An angle sensor on a motor's tail works by iron teeth passing under wound poles; its rotor has no winding. Design the sheet from which that rotor is stacked.

- The motor has 50 teeth, and the driver wants one sensor cycle for each.
- Sensor stator: bore 26 mm, eight poles of four teeth at 7.2 degrees, each 0.42 of the pitch wide.
- At the worst the rotor stands 0.08 mm off centre.
- Shaft tail: 8.02 mm, press fit.
- Eight sheets make a 4 mm rotor. It must go on as one solid stack, with no glue and no loose sheets. The last sheet has four 2.00 mm holes on a 16 mm circle, at 45 degrees to a tooth gap.
- Speed up to 4,000 r/min.
- Seven for each motor, 210,000 a year.

Fifty teeth give the driver its one cycle per motor tooth. The sheet is 25.7 mm across, a gap of 0.15; 0.08 off centre still leaves 0.07. Teeth fill 0.42 of the pitch, like the stator's, and are 0.68 mm wide at the tip. Gaps 0.6 deep, four times the air gap, make the iron's pull on the flux change clearly between tooth and gap.

Electrical steel of 0.5 mm, stamped, gives the eight-sheet stack its 4 mm. To hold it without glue, four pegs are half sheared out of each sheet. They are 2.02 mm thick and stand 0.25 high; behind each is a pit of 2.00 mm, equally deep, where the next sheet's peg wedges with 0.02 of interference. On their 16 mm circle they keep 3 mm from the bore.

The bore is 8.00, so the stack presses onto the tail with 0.02.

The part in CadQuery (millimetres):

```python
"""Resolver rotor lamination."""

import math
import cadquery as cq

SHEET = 0.5
POLES = 8
POLE_STEP = 360 / POLES
TOOTH_SHARE = 0.42
PEG_D, PEG_H = 2, 0.25  # interlocks, half sheared
ROTOR_TEETH = 50
TOOTH_STEP = 360 / ROTOR_TEETH
PRESS = 0.02
TAIL_D = 8
SENSOR_PEG_CIRCLE = 16
SENSOR_BORE = 26
SENSOR_GAP = 0.15
SENSOR_TOOTH_DEPTH = 0.6


def tooth_gap(tip, root, step):
    """The gap between two teeth, along +x from its root; it runs out past their tips."""
    mouth = tip * math.sin(math.radians((1 - TOOTH_SHARE) * step / 2))
    shoulder = math.sqrt(tip ** 2 - mouth ** 2) - root
    past = tip + 0.6 - root
    return (
        cq.Workplane("XY")
        .polyline([
            (0, -mouth * 0.65),
            (shoulder, -mouth),
            (past, -mouth),
            (past, mouth),
            (shoulder, mouth),
            (0, mouth * 0.65),
        ])
        .close()
        .extrude(SHEET)
        .val()
    )


SENSOR_ROTOR_D = SENSOR_BORE - 2 * SENSOR_GAP
tip = SENSOR_ROTOR_D / 2
root = tip - SENSOR_TOOTH_DEPTH
gap = tooth_gap(tip, root, TOOTH_STEP)

sheet = (
    cq.Workplane("XY")
    .circle(tip)
    .circle(TAIL_D / 2)
    .extrude(SHEET)
    .polarArray(root, 90, 360, ROTOR_TEETH)
    .eachpoint(lambda loc: gap.moved(loc), useLocalCoordinates=True, combine="cut")
)

peg_spots = cq.Workplane("XY").polarArray(SENSOR_PEG_CIRCLE / 2, POLE_STEP, 360, 4)
pegs = peg_spots.circle((PEG_D + PRESS) / 2).extrude(SHEET + PEG_H)
recesses = (
    cq.Workplane("XY")
    .polarArray(SENSOR_PEG_CIRCLE / 2, POLE_STEP, 360, 4)
    .circle(PEG_D / 2)
    .extrude(PEG_H)
)

result = sheet.union(pegs).cut(recesses)
```
